A robot thumb's servo and the metal post beside it need a closed cover in two halves. This is the half on +x. Datum: the thumb's knuckle axis, along x; points are (y, z), y to the back, z to the tip.

- The other half meets it at x = 0.
- Post: side face at x = 4, back at y = 7.5. Two M2 × 12 screws come through post and other half at (4.3, −19.5) and (3.8, −62), and end at x = 6.8. They must stand reopening.
- Servo: 12 mm across, axis at y = −7.5, from z = −61 to −24. Its lug, 12 mm wide, reaches y = −13 and z = −21.
- An arm of the post leaves below the servo toward −y, between z = −61.6 and −67. From y = −12.3 on it turns up, and reaches z = −54 at y = −17.7.
- The bending thumb sweeps down to z = −7.
- A dark inlay, 35.5 × 7.4 × 0.5 mm, lies sunk in the outer side.
- Handled daily, dry air. 50 a year.

Rounded outside, fitted inside and only 50 a year: that suits powder printing in PA12, which needs neither mould nor draft.

The half is 9.5 mm deep in x, and its hollow reaches 6.3 mm, so the servo and its lug have 0.3 mm at the side. The 3.2 mm side wall leaves room for the inlay's recess, 2 mm deep, with 1.2 mm behind it. The recess flares outward, so the inlay lies at the bottom of a soft edge.

Two bosses, 5.4 mm across, reach in to x = 4 and clamp the post's side face. Each has a 3 mm hole, 3.6 mm deep, for a heat-set M2 insert; the screw engages 2.8 mm of it. Threads in nylon would not last through reopening.

The top edge runs from z = −13.2 at the back down to about −24 at the front. That keeps it below the sweeping thumb and leaves the servo's rod free. A cut-out at the foot lets the post's arm through.

Printed PA12 that is handled daily wants walls of at least 0.8 mm, and two spots need shaping for that. The lug's front corners are square, and so is the hollow round them, with a gap of 0.3 mm. If the outside were as round there as at mid-height, only 0.5 mm of wall would be left at the corner, over the top 2 mm below the edge. From z = −40 up, the outside therefore grows squarer at the front, which leaves about 1 mm. The other half's designer is asked for the same, since it covers the lug's other corner; the seam at x = 0 stays as it is. A plain hole for the upper insert would come within 0.6 mm of the rounded outside, at the back of its bottom edge. That edge is chamfered by 0.5 mm, in both holes alike, which leaves 0.8 mm of wall; the chamfer starts at x = 7.1, and the insert ends at x = 7.

The part in CadQuery (millimetres):

```python
"""Thumb housing front."""

import math
import cadquery as cq

HUB_W = 8
ROD_Y = -7.5
CASE_L = 37
THUMB_LUG = -24
POST_BACK = 7.5
ARM_BOTTOM = -67
LUG_END = -13
HOUSING_SCREWS = ((4.3, -19.5), (3.8, -62))
INSERT_D = 3
INSERT_L = 3
INSERT_CHAMFER = 0.5  # at the bottom of the insert's hole
HOUSING_HALF, HOUSING_RIM = 9.5, 0.8
HOUSING_ROWS = [
    (-70.6, 7.6, -2, 8.8, 3, 3, 3), (-69.8, 8.8, -5.6, 9.7, 2, 3, 3), (-68, 9.3, -9.6, 9.9, 0.2, 3, 3), (-65, HOUSING_HALF, -12.8, 10, -1.4, 3.2, 3),
    (-59, HOUSING_HALF, -14.8, 10, -2.4, 3.4, 3), (-40, HOUSING_HALF, -14.9, 10, -2.4, 3.4, 2.9), (-10, HOUSING_HALF, -14.9, 10, -2.4, 6, 2.7),  # squarer at the front, for the wall at the lug's corner
]
HOUSING_SIDE = [(-17, -73), (12, -73), (12, -13.2), (-3, -13.2), (-9, -17.5), (-17, -26.5)]
HOUSING_ROOM = (12.6, -13.8, 8.4)  # width, from y, to y
INLAY_AT = (-2.5, -41.7)
INLAY_L = 35.5
INLAY_W = 7.4
INLAY_DEEP = 2


def evenly(rows, count):
    """Rows at even steps, on curves through the given ones that never overshoot them."""
    steps = [math.hypot(b[0] - a[0], max(abs(v - u) for u, v in zip(a[1:4], b[1:4]))) for a, b in zip(rows, rows[1:])]
    rates = [[(v - u) / h for u, v in zip(a, b)] for a, b, h in zip(rows, rows[1:], steps)]
    slopes = [rates[0], *([2 * p * q / (p + q) if p * q > 0 else 0 for p, q in zip(a, b)] for a, b in zip(rates, rates[1:])), rates[-1]]
    for i in range(count):
        s, k = i * sum(steps) / (count - 1), 0
        while k < len(steps) - 1 and s > steps[k]:
            s, k = s - steps[k], k + 1
        t, h = s / steps[k], steps[k]
        yield [(1 + 2 * t) * (1 - t) ** 2 * a + t * (1 - t) ** 2 * h * p + t * t * (3 - 2 * t) * b + t * t * (t - 1) * h * q
               for a, b, p, q in zip(rows[k], rows[k + 1], slopes[k], slopes[k + 1])]


def skin(rows, count=16, around=32):
    """A smooth solid lofted along z through rows of superellipses."""
    sections = []
    for z, half, y0, y1, mid, front, back in evenly(rows, count):
        points = []
        for k in range(around):
            angle = math.pi / 2 + (k - 1) * math.tau / around
            c, s = math.cos(angle), math.sin(angle)
            n, depth = (back, y1 - mid) if s > 0 else (front, mid - y0)
            r = (abs(c) ** n + abs(s) ** n) ** (-1 / n)
            points.append(cq.Vector(half * r * c, mid + depth * r * s, z))
        edge = cq.Edge.makeSpline(points, periodic=True, parameters=list(range(around + 1)))
        sections.append(cq.Wire.assembleEdges([edge]))
    return cq.Solid.makeLoft(sections)


def thumb_housing():
    width, y0, y1 = HOUSING_ROOM
    floor = THUMB_LUG - CASE_L - 0.6

    side = (
        cq.Workplane("YZ", origin=(-12, 0, 0))
        .polyline(HOUSING_SIDE).close()
        .extrude(24)
        .edges(cq.selectors.BoxSelector((-1, -10, -18), (1, -2, -13)))
        .fillet(12)
    )
    housing = (
        cq.Workplane(obj=skin(HOUSING_ROWS, 30))
        .intersect(side)
        .faces().sort(lambda face: face.Area())[-1]
        .edges().filter(lambda edge: edge.BoundingBox().zmin > HOUSING_SIDE[-1][1])
        .fillet(HOUSING_RIM)
    )

    room = (
        cq.Workplane(origin=(0, y0, floor))
        .box(width, y1 - y0, 60, centered=(True, False, False))
        .edges("|Z and <Y").fillet(width / 2 - 0.1)
        .edges("|Z and >Y").fillet(3)
    )
    # round the post's lug
    lug = (
        cq.Workplane(origin=(0, ROD_Y, THUMB_LUG - 0.5))
        .box(width, 2 * (ROD_Y - LUG_END) + 0.6, 20, centered=(True, True, False))
    )
    arm = (
        cq.Workplane(origin=(0, -20, ARM_BOTTOM - 0.4))
        .box(HUB_W + 0.4, POST_BACK + 0.4 + 20, -52 - (ARM_BOTTOM - 0.4), centered=(True, False, False))
        .edges("|X and >Y and <Z").fillet(3)
    )
    # bosses that clamp the post
    bosses = (
        cq.Workplane("YZ", origin=(HUB_W / 2, 0, 0))
        .pushPoints(HOUSING_SCREWS)
        .circle(2.7)
        .extrude(width / 2 - HUB_W / 2 + 0.2)
    )
    return housing.cut(room).cut(lug).cut(arm).union(bosses)


floor = HOUSING_HALF - INLAY_DEEP
inlay = (
    cq.Workplane("YZ", origin=(floor, *INLAY_AT))
    .slot2D(INLAY_L + 2 * 0.1, INLAY_W + 2 * 0.1, 90)
    .workplane(offset=INLAY_DEEP + 0.5)
    .slot2D(INLAY_L + 2 * 1.2, INLAY_W + 2 * 1.2, 90)
    .loft()
)

# for heat-set inserts; the chamfer at the bottom keeps them off the rounded outside
insert_holes = (
    cq.Workplane("YZ", origin=(HUB_W / 2, 0, 0))
    .pushPoints(HOUSING_SCREWS)
    .circle(INSERT_D / 2)
    .extrude(INSERT_L + 0.6)
    .faces(">X").edges()
    .chamfer(INSERT_CHAMFER)
)

result = (
    thumb_housing()
    .intersect(cq.Workplane().box(20, 40, 160, centered=(False, True, True)))
    .cut(inlay)
    .cut(insert_holes)
)
```
